The wrist's bend reducer is driven by an 8 mm shaft that comes in through the forearm's left cheek. One part should carry that shaft's two bearings and also line the reducer up with the cheek.

Depths count inward from the cheek's outer face. The cheek is cast aluminium, 9 mm thick, with a 26 mm counterbore 2 mm deep and then a 21 H7 hole. The reducer's output lies against its inner face and has a 19 mm bore from 9 to 18. The spinning hub behind it starts at 19.4.

The bearings are 8 × 16 × 5, with a 7.5 mm spacer between their inner rings. Two nested spring washers, 1.1 mm high when loaded, preload them with 40 N by pushing on the outer bearing, whose outer ring must be free to slide. The reducer also thrusts along the shaft. The cheek can warm by 40 K. 500 a year.

Two bearings and the springs need 11.1 mm, more than the 9 mm cheek offers. So the bush runs on into the reducer's bore and ends at 17.5 mm, short of the hub. It is turned from C45, because the wall over the inner bearing is only 1.5 mm.

Outside, a 24 mm flange stops it in the counterbore. A 21.03 mm seat presses into the cheek, and an 18.99 mm spigot centres the reducer. At the loose end of the tolerances the press keeps only 2 or 3 µm, and 40 K of warmth takes about 8, so a retaining compound goes on that seat.

Inside, a 13 mm shoulder parts two bearing seats. The inner one is 16.006 mm. Pressing can close the outer one by up to 0.015, so it is bored to 16.021 and its bearing still slides. That seat is 6.1 mm deep, for bearing and springs together.

The part in FreeCAD (millimetres):

```python
"""A5 centring bush."""

import math
import FreeCAD as App
import Part
from FreeCAD import Vector

CHAMFER = 0.4
GROUND = 0.01
EASY = 0.006
WAVE_WASHER, WAVE_HIGH, WAVE_NEST = (12.8, 15.6, 0.2), 0.9, 2  # 1.9 high when free; two nested ones preload the bearings of each wrist shaft with 40 N
WAVE_GAP = WAVE_HIGH + (WAVE_NEST - 1) * WAVE_WASHER[2]
GEAR_17_BORE = 19
BEARING_SHAFT = (8, 16, 5)

A5_EYE = 21
SHAFT_SEAT, SHAFT_WAY = BEARING_SHAFT[1] + EASY, 13
BUSH_CLOSURE = 0.015  # the A5 bush's outer seat closes by up to this in the forearm, and its sprung bearing must still slide
outside = ((24, 2), (A5_EYE + 0.03, 8.5), (GEAR_17_BORE - GROUND, 17.5))
inside = ((SHAFT_SEAT + BUSH_CLOSURE, 5 + WAVE_GAP), (SHAFT_WAY, 12.5), (SHAFT_SEAT, 17.5))


def contour(steps, side, edge=CHAMFER):
    """The (r, z) corners of a stepped outside (side 1) or bore (side -1), with chamfers on its outer corners."""
    points, z = [], 0
    for k, (d, top) in enumerate(steps):
        rises = [side * (d - steps[j][0]) / 2 if 0 <= j < len(steps) else 1 for j in (k - 1, k + 1)]
        low, high = (min(edge, (top - z) / 3, d / 40) if rise > 0.7 else max(rise, 0) for rise in rises)
        points += [(d / 2 - side * low, z)] * bool(low) + [(d / 2, z + low), (d / 2, top - high)] + [(d / 2 - side * high, top)] * bool(high)
        z = top
    return [p for p, before in zip(points, [(0, 0), *points]) if math.dist(p, before) > 1e-6]


def spin(points):
    """Revolves (r, z) corners into a solid."""
    corners = [Vector(r, 0, z) for r, z in points]
    profile = Part.Face(Part.makePolygon(corners + corners[:1]))
    return profile.revolve(Vector(0, 0, 0), Vector(0, 0, 1), 360)


result = spin(contour(outside, 1) + contour(inside, -1)[::-1])
Part.show(result)
```
